Our stabilised camera ball is front-heavy: lenses and windows pull it down and the small tilt motor has to hold it up. Measured from the tilt axis, we need a moment of 3,000 g mm to the rear, 26 degrees above level. Then the ball balances in every position.

Along that direction, the ball's rear shell has two posts that end 51.5 mm from the axis. They are 6 mm across, spaced 7 mm either side of the centreline, with pilots for 2.2 mm tapping screws. The shell's inside is a sphere of 60.4 mm radius round the axis, and its flat sides are 42 mm from centre. The zoom camera ends 27 mm behind the axis, and its cables need some of the space behind it.

The ball shakes with the rotor, so nothing may work loose. We build 40 a year.

The further out the mass sits, the less of it I need, so it lies directly on the posts and grows inwards from 51.5 mm. It should be thin, both for leverage and to leave the cables their room. That calls for a dense metal.

A brass disc 32 mm across and 9.5 mm thick weighs 64 g. Its centre is 46.75 mm from the axis, which gives 64 × 46.75 ≈ 3,000 g mm. In aluminium even a disc 24 mm thick, close up to the zoom camera, would give only about 2,000 g mm. Steel would nearly do, but it needs a coating.

At 32 mm the disc's outer corner lies 54 mm from the axis, clear of the 60.4 mm shell.

It is sawn from round bar and needs only two 2.5 mm holes, 14 mm apart. Two long screws pass right through into the posts, so it can't turn or rattle. If the ball proves a little off balance along the posts' direction, a shorter or longer slice corrects it. For an error square to that direction, I drill both holes off the disc's centre, square to the line between them: each millimetre brings 64 g mm, and the posts stay as they are.

The part in build123d (millimetres):

```python
"""Trim weight."""

from functools import cache
from build123d import *

Z = Vector(0, 0, 1)
TAPPING_CLEAR = 2.5
TRIM_D = 32
TRIM_T = 9.5
TRIM_SCREW = 7


def spot(at, z_dir=Z, x_dir=None):
    return Plane(Vector(at), x_dir=x_dir, z_dir=z_dir).location


def boss(at, way, d, length, mode=Mode.ADD):
    """A cylinder from a point, or from each of a list of points."""
    with Locations(*[spot(p, way) for p in (at if isinstance(at, list) else [at])]):
        Cylinder(d / 2, length, align=(Align.CENTER, Align.CENTER, Align.MIN), mode=mode)


def hole(at, way, d, depth):
    boss(at, way, d, depth, Mode.SUBTRACT)


def both(half):
    return -half, half


@cache
def make_trim_weight():
    """Brings the ball's centre of mass onto the tilt axis. Its origin is on the face that lies on the posts, 51.5 from that axis; Z points in towards the axis."""
    with BuildPart() as weight:
        boss((0, 0, 0), Z, TRIM_D, TRIM_T)
        hole([(x, 0, 0) for x in both(TRIM_SCREW)], Z, TAPPING_CLEAR, TRIM_T)
    return weight.part


result = make_trim_weight()
```
